Each of a pallet stacker's two forks carries 750 kg, centred 600 mm beyond the fork face, which itself lies 190 mm ahead of the heel where the fork is welded to the carriage; pallets are up to 1,300 mm long. Between heel and face, two gussets, 10 mm thick and at least 220 high, are welded on top of each fork. It enters a pallet opening 227 mm wide and 100 high, and comes down over a fixed support arm that is 100 mm wide between the fork's ribs and, beyond their ends, 133 across its wheel pins, with only 10 mm between the arm's top and the fork's top face. Two ribs, 15 mm thick, 50 deep and 950 long, are welded underneath at ±65 mm from the middle, and a 38 mm high shoe closes the tip. 600 forks a year, indoors.

The arm leaves no height for a solid fork, so I fold a downward channel over it from 6 mm S355: 185 wide, 56 high and open below. That leaves 4 mm above the arm, 7.5 between the arm and each rib, and about 20 beside the pins.

It is too little above the arm's wheels. They are as high as the arm and rock in pairs, so on a step in the floor one can rise nearly 6 mm and strike the lowered fork. So I ask the designer of the links that carry the wheels to shrink the holes that limit the rocking from 14 to 11 mm, round their 8 mm pins. A wheel then rises 2.9 mm at most, and clears a level fork by 1.1.

The lowered fork does not stay level, though. The carriage's rollers have 0.8 mm of play in their rails and sit 365 apart, so at the outer wheel, 1,170 from the heel, the fork droops by 0.8 / 365 × 1,170 = 2.6 mm, and the truck's weight bends the arm up toward it. So I also have the fork welded to the carriage with its tip raised. How far is measured on the first truck, standing with its forks lowered: 4 mm must be left above the wheels. The heel is still cut square, as each millimetre of rise at that wheel opens its 56 mm deep joint by only 0.05.

With the ribs, the section at the fork face has 29 cm³. 7.36 kN × 0.6 m gives 150 MPa, less than half the yield strength. From there back to the heel the lever grows, but the gussets make the section far stronger.

The fork is 1,620 long from the heel, or 1,430 from the face, enough for the longest pallet. Over the last 150 mm only the top plate runs on, and narrows to 84 mm to find the opening. The side walls slope up to 44 mm over their last 80, to meet the shoe.

Where the folds end, the flat tip is cut back by 7 mm beside a narrower neck, so that folding does not tear it. The blank is one laser cut with two bends of 14 mm inside radius.

The model, in CadQuery:

```python
"""Fork. Own origin: the top of its heel. The tip flares from its neck to 2 mm short of the full width on each side, and the walls slope up to the shoe.

Drawn level; it is welded to the carriage with its tip raised."""

import cadquery as cq

FORK_FACE, FORK_L, FORK_W, FORK_H, FORK_T, FORK_BEND, FORK_TIP = -340, 1430, 185, 56, 6, 14, 150
TIP_HALF, TIP_RELIEF, SHOE_H = 42, 7, 38
BACK_X = (-150, -130)
FORK_REACH = BACK_X[0] - FORK_FACE + FORK_L

flat, body = FORK_W / 2 - FORK_BEND - FORK_T - 1, FORK_REACH - FORK_TIP

inside = (
    cq.Workplane("YZ")
    .center(0, -(FORK_H + FORK_T) / 2)
    .rect(FORK_W - 2 * FORK_T, FORK_H - FORK_T)
    .extrude(-body)
    .edges("|X and >Z")
    .fillet(FORK_BEND)
)
slope = (
    cq.Workplane("XZ")
    .polyline([(-body, -FORK_T - SHOE_H), (-body, -FORK_H), (80 - body, -FORK_H)])
    .close()
    .extrude(FORK_W, both=True)
)

half = [(-body, flat), (-body - TIP_RELIEF, flat), (-body - TIP_RELIEF, FORK_W / 2 - 2), (-FORK_REACH, TIP_HALF)]
tip = (
    cq.Workplane("XY")
    .polyline(half + [(x, -y) for x, y in reversed(half)])
    .close()
    .extrude(-FORK_T)
    .edges("|Z and <X")
    .fillet(22)
)

fork = (
    cq.Workplane("YZ")
    .center(0, -FORK_H / 2)
    .rect(FORK_W, FORK_H)
    .extrude(-body)
    .edges("|X and >Z")
    .fillet(FORK_BEND + FORK_T)
    .cut(inside)
    .cut(slope)
    .union(tip)
)

result = fork
```
